Design the swinging half of a hinge in a small crawling robot. Datum: the hinge axis, x toward the servo's mounting, y along the axis toward its output.

- The servo's collar ends at y = 21.6. Its 5.9 mm spline stands out to y = 26.5 and is in place before this piece goes on.
- A round horn is fitted afterwards: a 21 mm disc with its inner face at y = 26.5, a 9 mm hub 4 mm long, and holes at 8 mm radius for two 2.2 x 6.5 tapping screws. The disc is 2 mm thick and drives with up to 0.34 N m.
- On the other side the servo's cover ends at y = -17.5. An 8 mm pivot pin, also fitted afterwards, runs out to y = -22.
- The next link meets it at x = -40, with a square face at least 52 mm wide and M3 screws at y, z = ±15.
- Swing is ±90°.
- A servo plug, 7.8 x 2.5 mm, must pass through the end face.
- A two-core lead, 2.6 mm wide, is tied to the output side near x = -33.
- One side must bear 30 N along y at the axis.
- Twenty a year, with no fitting work.

Because the spline is already there, the fork has to slide on along x. The driven ear is therefore slotted, 6.5 mm wide, from its rim to a 9.3 mm bore for the horn's hub. The horn's two screws sit either side of the slot, tie it together and carry 0.34 / 0.016 = 21 N each. A 0.5 mm pad under the horn gives them 4.5 mm of thread, about two diameters.

The other ear has a plain 8.4 mm bore for the pin. The ears are 40 mm apart, which leaves 0.4 mm at the collar and 0.5 mm at the cover.

It is PLA, printed with the 3 mm plate on the bed, so both ears rise without support but bend across their layers. They are 4 mm thick and 26 mm wide: 30 x 26 / (26 x 4² / 6) = 11 MPa where the flare begins. From there they widen to 46 mm at the plate, with a 1.5 mm chamfer along one side of each root.

The plate has 3.6 mm bolt holes and a 12 x 22 mm window for the plug. Two small slots in the driven ear take a cable tie.

The part in build123d (millimetres):

```python
"""Fork."""

from build123d import *

SIDE = 52
PLATE_T = 3
PLATE_R = 3
BOLT_PITCH = 30
BOLT_HOLE = 3.6  # ISO 273 coarse for M3: all four screws go in although the pitch of two prints differs by 0.3
LEAD_IN = 0.4
TAPPING_PILOT = 1.8
FORK_L = 40  # axis to the outer face
EAR_R = 13
EAR_T = 4  # solid; an ear bears 40 N sideways at 0.6 of the strength between layers
EAR_FLARE_L = 11
EAR_ROOT_W = SIDE - 2 * PLATE_R
EAR_ROOT_CHAMFER = 1.5
EAR_GAP = 40
DRIVEN_EAR_Y = SIDE / 2 - EAR_T  # inner faces
IDLE_EAR_Y = DRIVEN_EAR_Y - EAR_GAP
WINDOW_W, WINDOW_H, WINDOW_R = 12, 22, 2
PIVOT_BORE = 8.4
SPLINE_SLOT = 6.5  # lets the fork slide over the spline
TIE_X, TIE_Z, TIE_PITCH, TIE_SLOT_L, TIE_SLOT_W = -33, -8, 5, 3.5, 2  # two slots in the driven ear for a cable tie
HORN_D = 21
HORN_HUB_D = 9
HORN_BOLT_R = 8
HORN_PAD = 0.5  # gives the horn's screws two diameters of thread
HORN_Y = SIDE / 2 + HORN_PAD
HUB_BORE = HORN_HUB_D + 0.3


def across(y):
    """The plane square to the joint's axis at y: its x and y are the module's x and z, and it faces -y."""
    return Plane.XZ.offset(-y)


inner = PLATE_T - FORK_L
with BuildPart() as fork:
    with BuildSketch(Plane.YZ.offset(-FORK_L)):
        RectangleRounded(SIDE, SIDE, PLATE_R)
        RectangleRounded(WINDOW_W, WINDOW_H, WINDOW_R, mode=Mode.SUBTRACT)
        with GridLocations(BOLT_PITCH, BOLT_PITCH, 2, 2):
            Circle(BOLT_HOLE / 2, mode=Mode.SUBTRACT)
    extrude(amount=PLATE_T)
    with BuildSketch(across(IDLE_EAR_Y), across(DRIVEN_EAR_Y + EAR_T)):
        with BuildLine():
            Polyline((0, EAR_R), (inner + EAR_FLARE_L, EAR_R), (inner, EAR_ROOT_W / 2), (inner, -EAR_ROOT_W / 2), (inner + EAR_FLARE_L, -EAR_R), (0, -EAR_R))
            ThreePointArc((0, -EAR_R), (EAR_R, 0), (0, EAR_R))
        make_face()
    extrude(amount=EAR_T, dir=(0, -1, 0))
    with BuildSketch():  # strengthens each ear's root
        for y in (IDLE_EAR_Y - EAR_T, DRIVEN_EAR_Y):
            Polygon((inner, y), (inner, y - EAR_ROOT_CHAMFER), (inner + EAR_ROOT_CHAMFER, y), align=None)
    extrude(amount=EAR_ROOT_W / 2 - EAR_ROOT_CHAMFER, both=True)
    with BuildSketch(Plane.XZ.reverse().offset(SIDE / 2)):
        Circle(HORN_D / 2 + HORN_PAD)
    extrude(amount=HORN_PAD, taper=45)
    with Locations(across(IDLE_EAR_Y - EAR_T)):
        CounterSinkHole(PIVOT_BORE / 2, PIVOT_BORE / 2 + LEAD_IN, 2 * EAR_T, 90)
    with Locations(Plane.XZ.reverse().offset(HORN_Y)):
        CounterSinkHole(HUB_BORE / 2, HUB_BORE / 2 + LEAD_IN, 2 * EAR_T, 90)
    with BuildSketch(across(HORN_Y)):
        Rectangle(EAR_R, SPLINE_SLOT, align=(Align.MIN, Align.CENTER))
        with Locations((EAR_R, 0)):  # the slot's lead-in
            RegularPolygon(SPLINE_SLOT / 2 + 1.5, 4)
        with GridLocations(0, 2 * HORN_BOLT_R, 1, 2):
            Circle(TAPPING_PILOT / 2)
        with Locations((TIE_X, TIE_Z)):
            with GridLocations(0, TIE_PITCH, 1, 2):
                Rectangle(TIE_SLOT_L, TIE_SLOT_W)
    extrude(amount=HORN_PAD + EAR_T, mode=Mode.SUBTRACT)

result = fork.part
```
